- Carries 100 A at 48 V from a circuit board's output stage to two plug pins, in moving air.
- Datum: x from the module's middle, y from its front, z from the board's top; mm.
- Board: 2 thick. Slots 4.4 x 2.4 for soldered legs: six at y 320, x 68 to 98 in steps of 6, long side along x; one at x 41.5, y 395, long side along y.
- Pins: x 49 and 60.4, z 4, pointing rearward. Their 4 mm tails reach 3 mm forward from the plug's sleeves, which end at y 408.5, for a press fit.
- Keep clear of: a supply block up to x 35.5 (y 314 to 364); a contact tag up to x 39.5 (y 404 to 405); the plus busbar, from x 91 (y 332 on) and from x 67.3 at the plug.
- Height free: 34 mm.
- At most 5 A/mm². 20,000 a year.

A strip standing on edge takes little board. It is copper, 2 x 16 mm, stamped in a progressive die, folded twice and tinned.

The full section is 32 mm², or 3.1 A/mm². The tightest place is a pin hole, where 2 × (16 − 3.94) = 24 mm² remains: 4.1 at most. The whole length loses about 1 W.

From the output stage it runs along y 320, turns rearward at x 41.5 between the supply block and the plus bar, and turns again across the plug. It ends at x 64.9, 2.4 mm short of the plus bar. Bends have an inner radius of 2 mm, one thickness.

Six legs of 3 x 2 mm take the current in, at 2.8 A/mm². A seventh near the plug anchors the bar against the pull of the pins. Legs reach 1.5 mm through the board. The pin holes are 3.94 mm, a press fit.

The model, in OpenSCAD:

```openscad
// Minus busbar. Here z counts from the case's underside, 7 mm below the board's top.

$fn = 96;

PLUG_Y = 408.5;
DC_Z = 11;
DC_TAIL_D = 4;
DC_X = [for (k = [0:3]) 49 + k * 11.4];
BOARD_T = 2;
STANDOFF_H = 5;
DECK = STANDOFF_H + BOARD_T;
LEAD = BOARD_T + 1.5;
BUS_T = 2;
BUS_R = 2;
BUS_H = 16;
BUS_LEG = 3;
BUS_Y = PLUG_Y - BUS_T / 2;
MINUS_X = 41.5;
MINUS_Y = 320;
MINUS_ENDS = [108, DC_X[1] + 4.5];
ANCHOR_Y = 395;
MINUS_LEGS = [for (k = [0:5]) [68 + k * 6, MINUS_Y]];

pins = [DC_X[0], DC_X[1]];
half = BUS_T / 2;
outer_r = BUS_R + BUS_T;
bend_x = MINUS_X - half + outer_r;
bend_y0 = MINUS_Y - half + outer_r;
bend_y1 = BUS_Y + half - outer_r;
eps = 0.01;

// points of a quarter bend about c, from angle a0 to a1
function arc(c, r, a0, a1, n = $fn / 4) =
    [for (i = [0:n]) let (a = a0 + (a1 - a0) * i / n) c + r * [cos(a), sin(a)]];

module bar() {
    translate([0, 0, DECK])
        linear_extrude(BUS_H)
            polygon(concat(
                [[MINUS_ENDS[0], MINUS_Y - half]],
                arc([bend_x, bend_y0], outer_r, 270, 180),
                arc([bend_x, bend_y1], outer_r, 180, 90),
                [[MINUS_ENDS[1], BUS_Y + half], [MINUS_ENDS[1], BUS_Y - half]],
                arc([bend_x, bend_y1], BUS_R, 90, 180),
                arc([bend_x, bend_y0], BUS_R, 180, 270),
                [[MINUS_ENDS[0], MINUS_Y + half]]
            ));
}

module leg(size) {
    translate([0, 0, DECK - LEAD])
        linear_extrude(LEAD + eps)
            square(size, center = true);
}

module legs() {
    for (p = MINUS_LEGS)
        translate(p) leg([BUS_LEG, BUS_T]);
}

module anchor() {
    translate([MINUS_X, ANCHOR_Y]) leg([BUS_T, BUS_LEG]);
}

// the pins' knurled tails are pressed in
module holes() {
    for (x = pins)
        translate([x, PLUG_Y + eps, DC_Z])
            rotate([90, 0, 0])
                cylinder(d = DC_TAIL_D - 0.06, h = BUS_T + 2 * eps);
}

difference() {
    union() {
        bar();
        legs();
        anchor();
    }
    holes();
}
```
